This is the last gear of a robot's wheel drive, and it is also the wheel's axle. Heights count from the gear case's floor: plus into the case, minus toward the wheel.

- Driven by a 12-tooth pinion, module 0.6, 20°, 21.6 mm away, spanning +7.8 to +12.3; ratio 5:1.
- Runs in a 6800 ball bearing (10 × 19 × 5) standing from -0.5 to -5.5.
- The cover has a round stub, 5.8 to 5.9 mm across, from +8.5 to +12.45, that can steady the inner end.
- The wheel has a hexagon socket, 8.06 mm across flats, from -5.5 to -12.5. A 2.9 mm thread-forming screw comes through it and reaches -5.

Torque is 0.4 N m at 80 rpm, 0.9 N m at stall. The wheel carries 26 N at -13.1. Two per robot, 400,000 a year.

A 5:1 ratio from 12 teeth gives 60 teeth. They span +8.4 to +12.3, inside the pinion's length. Gear and axle are moulded as one piece, so no joint has to carry the torque. At stall the teeth see 0.9 N m / 18 mm = 50 N, which calls for PA6-GF30.

The wheel overhangs the bearing by 10 mm, and one narrow bearing would let the gear tilt. So the inner end is hollow and runs on the cover's stub with about 0.1 mm all round. From the wheel's load the stub then takes 26 × 10.1 / 13.4 = 20 N and the bearing 46 N. The teeth lie level with the stub, so at stall it also takes their push, 50 N / cos 20° = 53 N. That makes up to 73 N, or 4 MPa over the 5.8 × 3.2 mm where gear and stub touch.

Behind the 10 mm journal a thicker hub forms the shoulder for the bearing. An 8 mm hexagon, 6.9 mm long, drives the wheel. Even as a plain 8 mm round it would see only 9 MPa in shear at 0.9 N m. A 2.3 mm hole, 9 mm deep, takes the screw.

The hollow and a 1.8 mm ring recess in the web keep thick sections from sinking.

CAD program (build123d, mm):

```python
"""Wheel gear."""

import functools
from math import acos, cos, degrees, pi, radians, sin, tan
from build123d import *

DRAFT = 0.7
SLOPE = tan(radians(DRAFT))
LAND = 2.9
LARGE_PILOT = 2.3
MODULE = 0.6
PINION = 12
MIDDLE = 30
OUTPUT = 60
SHIFT, BACKLASH = 0.15, 0.14
OUTPUT_Z = 8.4
OUTPUT_FACE = 3.9


def polar(r, angle, centre=(0, 0)):
    return centre[0] + r * cos(radians(angle)), centre[1] + r * sin(radians(angle))


ORIGIN = (0, 0)


def poly(points, r=0):
    """A polygon, its corners rounded by r."""
    points = [tuple(p) for p in points]
    if sum(a[0] * b[1] - a[1] * b[0] for a, b in zip(points, points[1:] + points[:1])) < 0:
        points.reverse()
    face = Face(Wire.make_polygon(points))
    return face.fillet_2d(r, face.vertices()) if r else face


def hexagon(flats):
    return poly(polar(flats / 2 / cos(pi / 6), 60 * k) for k in range(6))


def teeth(count, first=0, last=None, hub=None):
    """A 20 degree involute gear with a tooth on +x; with first, last and a hub radius, a sector of one."""
    shift, pressure = (SHIFT if count == PINION else 0 if count == MIDDLE else -SHIFT), radians(20)
    pitch = MODULE * count / 2
    base, tip, root = pitch * cos(pressure), pitch + MODULE * (0.9 + shift), pitch - MODULE * (1.25 - shift)
    thick = MODULE * (pi / 2 + 2 * min(shift, 0 if count == PINION else shift) * tan(pressure)) - BACKLASH / 2

    def half(r):
        a = acos(min(base / r, 1))
        return degrees(thick / 2 / pitch + tan(pressure) - pressure - tan(a) + a)

    edges, corners = [], []
    for k in range(first, count if last is None else last + 1):
        at = 360 * k / count
        rise, fall = ([polar(r, at + way * half(r)) for r in (root, (root + tip) / 2, tip)] for way in (-1, 1))
        edges += [Edge.make_line(corners[-1], rise[0])] if corners else []
        edges += [Edge.make_three_point_arc(*rise), Edge.make_line(rise[2], fall[2]), Edge.make_three_point_arc(*fall[::-1])]
        corners += [rise[0], fall[0]]
    if hub is None:
        return Face(Wire([*edges, Edge.make_line(corners[-1], corners[0])]))
    start, end = 360 * last / count + 30, 360 * first / count + 330
    back = [polar(hub, a) for a in (start, (start + end) / 2, end)]
    return Face(Wire([*edges, Edge.make_line(corners[-1], back[0]), Edge.make_three_point_arc(*back), Edge.make_line(back[2], corners[0])]))


def prism(sketch, z0, z1, draft=None):
    """The sketch drawn from z0 to z1. It narrows on its way by the draft, unless it is 3 mm high or less."""
    draft = DRAFT * (abs(z1 - z0) > 3.01) if draft is None else draft
    solid = Solid.extrude(Pos(0, 0, z0) * sketch, (0, 0, z1 - z0))
    sides = [face for face in solid.faces() if abs(face.normal_at().Z) < 0.5]
    return solid.draft(sides, Plane((0, 0, z0), z_dir=(0, 0, z1 - z0)), draft) if draft else solid


def turned(profile, at=ORIGIN):
    """The profile (r, z) revolved about an upright axis."""
    return Pos(at[0], at[1]) * Solid.revolve(Face(Wire.make_polygon([(r, 0, z) for r, z in profile])), 360, Axis.Z)


def pad(sketches, z0, z1, draft=None, on=Plane.XY, mode=Mode.ADD):
    """Extrudes one sketch or several onto the piece that is being built."""
    add([on.location * prism(s, z0, z1, draft) for s in (sketches if isinstance(sketches, list) else [sketches])], mode=mode)


def spin(profile, *places, mode=Mode.ADD):
    """Revolves a profile onto the piece, at each place."""
    add([turned(profile, at) for at in places or [ORIGIN]], mode=mode)


def holes(places, d, mouth, floor, lead=0.3, on=Plane.XY):
    """Cored holes. One with a lead-in chamfer is also drafted, down to the land at its floor."""
    way, taper = (1 if floor > mouth else -1), abs(floor - mouth) - LAND
    wide = d / 2 + SLOPE * taper * (taper > 1)
    entry = [(wide + lead, mouth), (wide, mouth + way * lead), *[(d / 2, floor - way * LAND)] * (taper > 1)] if lead else [(d / 2, mouth)]
    if places:
        add([on.location * turned([(0, mouth), *entry, (d / 2, floor), (0, floor)], at) for at in places], mode=Mode.SUBTRACT)


piece = functools.cache


def output_wheel():
    pad(teeth(OUTPUT), OUTPUT_Z, OUTPUT_Z + OUTPUT_FACE, 0)
    spin([(9, OUTPUT_Z), (15.4, OUTPUT_Z), (15.2, OUTPUT_Z + 1.8), (9.2, OUTPUT_Z + 1.8)], mode=Mode.SUBTRACT)


@piece
def make_wheel_gear():
    with BuildPart() as gear:
        output_wheel()
        spin([(0, OUTPUT_Z), (6.4, OUTPUT_Z), (6.25, -0.5), (5, -0.5), (5, -5.5), (0, -5.5)])
        pad(hexagon(8), -5.5, -12.4)
        spin([(0, 12.3), (3.3, 12.3), (3.05, 12), (3, 8), (2.9, -1.5), (2, -3.4), (0, -3.4)], mode=Mode.SUBTRACT)
        holes([ORIGIN], LARGE_PILOT, -12.4, -3.4)
    return gear.part


result = make_wheel_gear()
```
